- Datum: nut centre, x along the screw, y across, z up. 40,000 a year.
- Runs on a greased M2.5 x 0.45 screw, 15.4 mm each way, and swings a retract's leg through a fork.
- Fork: cheeks from y ±2.15 to ±4, slot 3 mm wide. Once the leg is down, the fork's lock face lies at z -1.08.
- Housing grooves: y ±4.2 to ±6.35 with a 0.3 mm lead-in, roof at z 1.08, floor at z -1.17. They guide the nut and stop it turning.
- End switches: plungers facing along x, 0.6 high, centred at z 3.4, under a board at z 3.9.
- Drive: 26 N rated, 44 N stalled.
- Landing: the lock face pushes up with 125 N, shared between both sides, and the groove roofs react it. A landing that bends the leg's wire brings 4.5 times that.

The landing load decides this part. 62.5 N a side acts over a 2.2 mm lever between cheek and groove, about 138 N mm. A lug 2.8 mm round with flats 2.1 mm apart has a section modulus near 1.65 mm³, so it sees about 84 MPa. Sintered steel yields at about 380 MPa, level with the bent-wire case and with no margin, so the lugs fill the slot and grooves as far as running play allows.

The round sides slide through the slot with 0.2 mm of play; the flats clear roof and lock face by 0.03 mm.

All sections lie along y, so I press the nut that way and one tool makes both lugs' flats. The thread is drilled and tapped across a 4.2 mm barrel, 4 mm wide between the cheeks. A 1.5 mm striker rises to z 3.65, which catches the plungers and passes 0.25 mm under the board.

CAD program (CadQuery, mm):

```python
"""Nut, drawn about its centre with x along the screw, but y up and the lugs along z."""

import cadquery as cq

LUG_D, LUG_T, LUG_Y = 2.8, 2.1, 6.2
NUT_D, NUT_W, STRIKER_T, STRIKER_H = 4.2, 4, 1.5, 3.65
CAM_R = 0.2
THREAD_D = 2.5

# The barrel, and on it the striker of the end switches.
body = (
    cq.Workplane("XY")
    .circle(NUT_D / 2)
    .extrude(NUT_W / 2, both=True)
    .union(cq.Workplane("XY").box(STRIKER_T, STRIKER_H, NUT_W, centered=(True, False, True)))
    .edges("|Z")
    .edges(cq.selectors.BoxSelector((-STRIKER_T, 1, -NUT_W), (STRIKER_T, STRIKER_H + 1, NUT_W)))
    .fillet(0.2)
)

# Round where it drives the fork, flat where it locks it.
lug = (
    cq.Workplane("XY")
    .circle(LUG_D / 2)
    .extrude(LUG_Y, both=True)
    .intersect(cq.Workplane("XY").box(2 * LUG_D, LUG_T, 2 * LUG_Y))
    .edges("|Z")
    .edges(">Y or <Y")
    .fillet(CAM_R)
)

thread = cq.Workplane("YZ").circle(THREAD_D / 2).extrude(NUT_D, both=True)
nut = body.union(lug).cut(thread)

result = nut
```
